When the robot's mast rises, it uncovers the ball screw in the fixed column. This piece hides the screw from hands and cables. One per robot, 60 a year.

Measure forward from the column's back face and up from the deck. The column's foot, 12 mm thick, and its top plate, from 1,236 to 1,242 mm, both end in a flat edge 80 mm forward. Those two edges are all there is to hold on to. Behind, a sled travels with its face at 78 mm. In front, the mast passes at 84 mm, and screw heads on it at 83 mm, from 26 mm off the middle outward. Two rows of lugs, 9 mm wide and centred 37 mm either side of the middle, move up and down beside the piece. Side guards begin 42.7 mm from the middle. A 12 mm test finger must not enter between. Expect a touch, not a load.

Only 3 to 4 mm lies between the holding edges and the mast, so this is a flat strip of 1.5 mm aluminium, laser cut and coated. Low M3 button heads add 1.65 mm and still pass.

It is 62.6 mm wide. That leaves 1.2 mm to the lugs on either side and slots of 11.4 mm to the side guards, less than the test finger. It is 1,252.5 mm long and starts 1 mm above the deck. Two holes at the bottom and two upright slots near the top, 24 mm apart, meet the middle of the foot's edge and of the top plate's edge.

The weak point is stiffness. With no room for a fold and no support between the ends, a light push bows it, and the sled runs only 2 mm behind. Merely screwed on at both ends, it would fail even a touch: over the 1,233 mm between its screws, about half a newton at the middle would bring it to the sled. So it is pulled taut. It stands 11.5 mm above the top plate, with a 5 mm hole for a hook 4 mm above the plate, and the slots for the two upper screws measure 3.4 x 4.4 mm. A spring must do the pulling: 400 N stretches the strip by only 400 x 1,233 / (62.6 x 1.5 x 70,000) = 0.075 mm, so if it were just pulled and clamped, it would go slack once it is 3 °C warmer than the column. It is asked of the top plate's designer: a leaf of spring steel, 60 mm wide, 2 mm thick and free over 60 mm, that ends in a tongue 4 mm wide. The tongue hooks into the hole, with its tip no further forward than 83 mm. The leaf gives 3.5 mm at 400 N, so heat hardly changes its pull. Flat on the plate it could not give, so it lies on 8 mm of packing. Two M5 screws, 15 mm behind the packing's front edge, hold it in new threads in the plate. Between that edge and the screws it lifts a little, which lowers its tip by 0.9 mm more; the packing leaves 4.5 mm for both. With the screws' heads it is 12.8 mm high, and the cowl leaves 15 mm. These screws are tightened last, and so pull the strip taut. The two upper screws are locked just short of tight, so that the strip can slide. Pulled up with 400 N, it resists with 4 x 400 x 2 / 1,233 = 2.6 N before it meets the sled. A computer key takes about 0.6 N. It must be flat and stay taut; a push test has to show whether that is enough. Without the leaf, the strip still fails a touch.

The part in CadQuery (millimetres):

```python
"""Middle guard. Covers the ball screw, from the column's foot to its top plate.

It lies flat here: Y is the height above the floor, with the deck at 186, and Z points forward from the two holding edges.
"""

import cadquery as cq

DECK_Z, DECK_T = 178, 8
DECK_TOP = DECK_Z + DECK_T
STAGE_H = 1242
FOOT_T = 12
HEAD_T = 6
LUG_X = 37
LUG_W = 9
GUARD_PLAY = 1.2
STRIP_T = 1.5
CLEAR = {3: 3.4, 4: 4.5, 5: 5.5, 6: 6.6, 8: 9}

CROWN_Z = DECK_TOP + STAGE_H  # top of the fixed column
STRIP_SCREWS = (-12, 12)
GUARD_SLOT = (LUG_X - LUG_W / 2 - GUARD_PLAY, LUG_X + LUG_W / 2 + GUARD_PLAY)
GUARD_FOOT_Z, GUARD_TOP_Z = DECK_TOP + FOOT_T / 2, CROWN_Z - HEAD_T / 2
GUARD_END_Z, HOOK_Z, HOOK_D = CROWN_Z + 11.5, CROWN_Z + 4, 5  # a leaf spring on the top plate hooks in here and pulls the strip taut
TOP_SLOT = 4.4  # lets the strip slide under its upper screws

guard = (
    cq.Workplane("XY")
    .moveTo(0, (DECK_TOP + 1 + GUARD_END_Z) / 2)
    .rect(2 * GUARD_SLOT[0], GUARD_END_Z - DECK_TOP - 1)
    .extrude(STRIP_T)
    .edges("|Z")
    .fillet(3)
    .pushPoints([(x, GUARD_FOOT_Z) for x in STRIP_SCREWS])
    .circle(CLEAR[3] / 2)
    .cutBlind(STRIP_T)
    .pushPoints([(x, GUARD_TOP_Z) for x in STRIP_SCREWS])
    .slot2D(TOP_SLOT, CLEAR[3], 90)
    .cutBlind(STRIP_T)
    .pushPoints([(0, HOOK_Z)])
    .circle(HOOK_D / 2)
    .cutBlind(STRIP_T)
)

result = guard
```
